- Shuts a sensor board and its wires into the underside of a slide's base. Datum: middle of the base's mounting face, z up into the base.
- Board: x -44.5 to 61, y -17 to -3, underside at z 1.7, with live circuits.
- A floor opening beside it reaches y -1.4 near x -3.5. It is 11 mm wide there and 16.4 mm at the board's edge.
- Wires leave the board at x 50 in a groove 8 mm wide, which runs to y 6 and then slants to x 54.5, y 9.6.
- M2 threads at x -41.5, 17.7 and 58, all at y -14, and at x 48, y 15. The first three also hold the board.
- Machine bolts pass at y ±25.
- The base is bolted to a flat, ground surface: nothing may reach z 0.
- The base is rebated to z 1.7 for the cover, to the cover's outline with 0.3 mm of play all round.
- No load but its screws. Make 300 a year.

The cover lies directly against the board, so it must insulate; black acetal sheet does, and it keeps light out. It is 1.5 mm thick and fills z 0.2 to 1.7, so it stays 0.2 mm inside the mounting face and can't lift the base off its seat.

The outline laps 1 mm past the board at both ends and on the outer long side. It bulges over the floor opening near x -3.5. A tab from x 44 to 62 runs out to y 19 and covers the wire groove, well short of the machine bolts.

Four M2 countersunk screws hold it, and three of them clamp the board as well. The 4.5 mm countersinks are 1.15 mm deep, which the sheet just allows, and keep the heads flush. At 300 a year the flat shape is laser-cut and the sinks are added in a jig.

The model, in CadQuery:

```python
"""Sensor cover. Shuts the board and the sensor cores in; z = 0 is the cover's outer face, 0.2 inside the mounting face"""

import cadquery as cq

CLEAR = {2: 2.2, 2.5: 2.9, 3: 3.4, 4: 4.5}
FLAG_X = -3.5
SINK_D = 4.5
BOARD_FROM = -44.5
BOARD_TO = 61
BOARD_Y = -10
BOARD_W = 14
BOARD_HOLES = [(x, -14) for x in (-41.5, 17.7, 58)]
BAY_HALF, BAY_ROOT, BAY_Y = 5.5, 9, -1.5  # the floor opening's half width at its far edge and at its root, and that edge's y, less play
COVER_T, COVER_LAP, COVER_R, COVER_TAB_X, COVER_TAB_Y = 1.5, 1, 2.6, 44, 19
COVER_HOLE = (48, 15)


def both_sides(half):
    """A closed outline from its right half."""
    return half + [(-u, v) for u, v in reversed(half)]


def cover_outline(play=0):
    """With play, the cover's rebate in the underside of the base."""
    lap = COVER_LAP + play
    left, right, near, far = BOARD_FROM - lap, BOARD_TO + lap, BOARD_Y - BOARD_W / 2 - lap, BOARD_Y + BOARD_W / 2 + play
    bay = [(FLAG_X + u, v) for u, v in both_sides([(BAY_ROOT + lap, far), (BAY_HALF + lap, BAY_Y + lap)])]
    points = [
        (left, near),
        (right, near),
        (right, COVER_TAB_Y + play),
        (COVER_TAB_X - play, COVER_TAB_Y + play),
        (COVER_TAB_X - play, far),
        *bay,
        (left, far),
        (left, near),
    ]
    return cq.Sketch().polygon(points).vertices().fillet(COVER_R + play)


cover = (
    cq.Workplane("XY")
    .placeSketch(cover_outline())
    .extrude(COVER_T)
    .faces("<Z")
    .workplane(origin=(0, 0, 0))
    .pushPoints([(x, -y) for x, y in [*BOARD_HOLES, COVER_HOLE]])  # seen from below, y runs the other way
    .cskHole(CLEAR[2], SINK_D, 90)
)

result = cover
```
